- One of two legs under the cast table of a hand-operated sheet metal shear. It has to fit either end.
- Datum: the floor, the leg's outer face and the middle of the table's seat.
- Table seat: 574 mm up, 86 wide inward from the outer face and 362 deep, with M12 threads 56 in, at ±38 and ±114.
- Two tie rods with M20 ends, nutted on both sides of the leg: 140 up, at ±206.
- Two M12 floor anchors: 32 in, at ±296.
- Downward load 4.4 kN: half the machine's 4.5 kN, 1 kN on the table, and 1.1 kN from pulling a handle beyond the leg.
- Tipping: 0.7 kN can stand 435 in front of the middle and 0.3 kN 830 in front. The machine's centre of mass lies near the middle.
- Unheated workshop; 600 a year.

The load is small for a leg of this height, so standing firm and casting simply decide the shape.

**Stance.** The sides spread from 362 at the top to 540, and the feet reach 321 from the middle. The table load tips with 0.7 x 114 + 0.3 x 509 = 230 Nm; the machine's weight resists with about 4.5 x 321 = 1400 Nm.

**Section.** Grey iron, sand cast. A 26 mm web carries 13 mm flanges that all point inward, so the mould draws without a core. They narrow from 86 at the top to 63 at the feet. Beside the window each post is about 75 wide at its narrowest: 2200 N / (75 x 26) = 1.1 MPa.

**Either end.** The leg is symmetrical about its middle, so one pattern makes both when one leg is turned round.

**Machining.** Top and soles are milled parallel, so the table stands level. Spot faces seat the nuts and bolt washers square on the cast surfaces, leaving 22 of web between the rod nuts.

The model, in CadQuery:

```python
"""Leg. Origin: on the floor, in the middle of the outer face; the flanges point to +x."""

import cadquery as cq

DRAFT = 1
POCKET_DRAFT = 1.5
STOCK = 5
SPOT_DEEP = 2
TABLE_H = 750
END_WALL_H = 176
SEAT_W = 86
LEG_H = TABLE_H - END_WALL_H
LEG_TOP_HALF, LEG_FOOT_HALF = 181, 270
LEG_WEB, LEG_FLANGE, LEG_TOP_T, LEG_PARTING = 26, 13, 16, 5
FOOT_W, FOOT_T, FOOT_IN, FOOT_OUT = 63, 18, 203, 321
ANCHOR_D, ANCHOR_X, ANCHOR_Y = 14, 32, 296  # for M12 floor anchors
ARCH_H, ARCH_HALF = 95, 187
WINDOW_LOW, WINDOW_HIGH, WINDOW_LOW_HALF, WINDOW_HIGH_HALF = 172, 505, 170, 110
LEG_BOLT_X, LEG_BOLT_YS = 56, (-114, -38, 38, 114)
TIE_Z = 140
TIE_HALF = 206
TIE_THREAD = 20
TIE_HOLE = 21
CLEARANCE = {3: 3.4, 5: 5.5, 6: 6.6, 8: 9, 10: 11, 12: 13.5, 16: 17.5}
SPOT_FACE = {12: 28, 16: 34, 20: 40}  # for washers and nuts


def drill(plane, origin, places, d, depth):
    """Cylinders to cut away, drawn along the plane's normal."""
    return cq.Workplane(plane, origin=origin).pushPoints(places).circle(d / 2).extrude(depth)


def symmetric(*half):
    """A polygon from the corners of its right half; a corner (x, y, radius) is rounded."""
    corners = [*half, *[(-corner[0], *corner[1:]) for corner in reversed(half)]]
    points = [corner[:2] for corner in corners]
    sketch = cq.Sketch().polygon([*points, points[0]])
    for x, y, radius in [corner for corner in corners if len(corner) == 3]:
        sketch = sketch.reset().vertices(cq.selectors.NearestToPointSelector((x, y, 0))).fillet(radius)
    return sketch.reset()


def drafted(sketch, x, length, angle=DRAFT):
    """The sketch drawn out along x from its place and narrowing as a pattern does."""
    return cq.Workplane("YZ", origin=(x, 0, 0)).placeSketch(sketch).extrude(length, taper=angle)


def leg_casting():
    shoulder = LEG_H - LEG_TOP_T - SPOT_DEEP
    frame = symmetric((ARCH_HALF, ARCH_H, 15), (FOOT_IN, -STOCK), (FOOT_OUT, -STOCK), (FOOT_OUT, FOOT_T, 5), (LEG_FOOT_HALF, FOOT_T, 5),
                      (LEG_TOP_HALF, shoulder, 30), (LEG_TOP_HALF, LEG_H + STOCK))
    window = symmetric((WINDOW_LOW_HALF, WINDOW_LOW, 50), (WINDOW_HIGH_HALF, WINDOW_HIGH, 40))
    outer, inner = [
        drafted(frame, LEG_PARTING, length).cut(drafted(window, LEG_PARTING, length, -DRAFT))
        for length in (-LEG_PARTING, SEAT_W - LEG_PARTING)
    ]
    casting = outer.faces("<X").edges().fillet(3).union(inner)

    # The flanges narrow toward the feet
    casting = casting.cut(
        cq.Workplane("XZ")
        .polyline([(FOOT_W, -STOCK), (SEAT_W, -STOCK), (SEAT_W, shoulder), (FOOT_W, FOOT_T)])
        .close()
        .extrude(FOOT_OUT, both=True)
    )
    pocket = symmetric((LEG_FOOT_HALF - LEG_FLANGE, FOOT_T - 1, 10), (LEG_TOP_HALF - LEG_FLANGE, shoulder, 10))
    casting = casting.cut(
        drafted(pocket, SEAT_W, LEG_WEB - SEAT_W, POCKET_DRAFT).faces("<X").edges().fillet(6)
    )

    # The rim of the window on the web
    rim = cq.selectors.BoxSelector(
        (LEG_WEB - 1, -WINDOW_LOW_HALF - 5, WINDOW_LOW - 5),
        (LEG_WEB + 1, WINDOW_LOW_HALF + 5, WINDOW_HIGH + 5),
        boundingbox=True,
    )
    return casting.edges(rim).fillet(3)


bolts = [(LEG_BOLT_X, y) for y in LEG_BOLT_YS]
ties = [(-TIE_HALF, TIE_Z), (TIE_HALF, TIE_Z)]
anchors = [(ANCHOR_X, -ANCHOR_Y), (ANCHOR_X, ANCHOR_Y)]
leg = (
    leg_casting()
    .intersect(cq.Workplane("XY").box(4 * SEAT_W, 2 * LEG_H, LEG_H, centered=(True, True, False)))
    .cut(drill("XY", (0, 0, FOOT_T), anchors, ANCHOR_D, -FOOT_T))
    .cut(drill("XY", (0, 0, LEG_H), bolts, CLEARANCE[12], -LEG_TOP_T))
    .cut(drill("XY", (0, 0, LEG_H - LEG_TOP_T), bolts, SPOT_FACE[12], -STOCK))
    .cut(drill("YZ", (0, 0, 0), ties, TIE_HOLE, LEG_WEB))
    .cut(drill("YZ", (0, 0, 0), ties, SPOT_FACE[TIE_THREAD], SPOT_DEEP))
    .cut(drill("YZ", (LEG_WEB, 0, 0), ties, SPOT_FACE[TIE_THREAD], -SPOT_DEEP))
)

result = leg
```
